One of two hollow stubs on which a robot's wrist block tilts; a gear shaft runs through it.

Distances are outward from the block's side face.
- Block: 35 mm bore; four M4 threads on a 42 mm circle.
- Lip seal 50 × 58 × 4, from 3.5 to 7.5 mm.
- Thin bearing 50 × 65 × 7, from 8 to 15 mm, held outward by a 0.5 mm shim, 50 × 54.
- The gear shaft's bearing, 32 mm outside and 9 wide, lies inside, from −1 to 8 mm, and must be stopped outward.
- Beyond it a 26 mm gear hub turns inside the stub. That gear's web starts at 30 mm.
- Radial loads: about 2 kN at peak through each bearing.
- Oil on one side of the seal, wash water on the other. A film of flange sealant closes the joint between stub and block.
- Yearly need: 400.

One bearing sits inside this stub and another round it, and four screws run between their seats. The M4 holes leave 2.75 mm to the inner seat and only 1.75 mm to the outer one. So I use 42CrMo4, a strong steel.

The stub is 22 mm long. A 3 mm spigot centres it in the block. Then a single 50 mm land, 15.5 mm long, serves both seal and bearing. A 54 mm collar ends it and backs the shim.

Inside, a 32 mm seat runs 11 mm deep to a shoulder that stops the shaft's bearing. From there the bore is 28 mm, which gives the gear's hub 1 mm all round. The screw heads stand on the outer end, at 19 mm, and stay clear of the web at 30.

It is turned and drilled, and both seats are ground. The seal's land is hard-chromed, since wash water reaches it and rust would cut the lip.

The model, in FreeCAD:

```python
"""Trunnion. z runs outward from the spigot's inner end, so the block's side face lies at z = 3."""

import math

import FreeCAD as App
import Part
from FreeCAD import Vector

X, Y, Z = Vector(1, 0, 0), Vector(0, 1, 0), Vector(0, 0, 1)


def polar(r, angle):
    return r * math.cos(math.radians(angle)), r * math.sin(math.radians(angle))


def ring(z, d, count, first=0):
    """The points of a bolt circle."""
    return [Vector(*polar(d / 2, first + 360 * k / count), z) for k in range(count)]


K5 = 0.01
TIGHT = 0.02
SLIP = 0.04
SHIM = 0.5
CLEAR = {3: 3.4, 4: 4.5, 5: 5.5, 6: 6.6, 8: 9, 10: 11, 12: 13.5, 16: 18.5}
BEARINGS = {"6002": (15, 32, 9)}
GEAR_HUB = 26
TRUNNION_SPIGOT = 35
TRUNNION_BOLTS = (42, 4, 4)


def spun(corners):
    """A body of revolution through corners (diameter, z)."""
    points = [Vector(d / 2, 0, z) for d, z in corners]
    return Part.Face(Part.makePolygon(points + points[:1])).revolve(Vector(0, 0, 0), Z, 360)


def bolt_holes(circle, z, depth, first=0):
    d, count, size = circle
    return [Part.makeCylinder(CLEAR[size] / 2, depth, p, -Z) for p in ring(z, d, count, first)]


def make_trunnion():
    chamfer = 0.5
    spigot = TRUNNION_SPIGOT - SLIP
    seat = 50 + K5
    flange = 54
    flange_z = 3 + 15 + SHIM
    end = 22
    bearing = BEARINGS["6002"][1] - TIGHT
    bore = GEAR_HUB + 2

    outside = [
        (spigot - 2 * chamfer, 0),
        (spigot, chamfer),
        (spigot, 3),
        (seat - 2 * chamfer, 3),
        (seat, 3 + chamfer),
        (seat, flange_z),
        (flange - 2 * chamfer, flange_z),
        (flange, flange_z + chamfer),
        (flange, end - chamfer),
        (flange - 2 * chamfer, end),
    ]
    inside = [
        (bearing + 2 * chamfer, 0),
        (bearing, chamfer),
        (bearing, 11),
        (bore + 2 * chamfer, 11),
        (bore, 11 + chamfer),
        (bore, end - chamfer),
        (bore + 2 * chamfer, end),
    ]
    return spun(outside + inside[::-1]).cut(bolt_holes(TRUNNION_BOLTS, end, 19, 45))


result = make_trunnion()
Part.show(result)
```
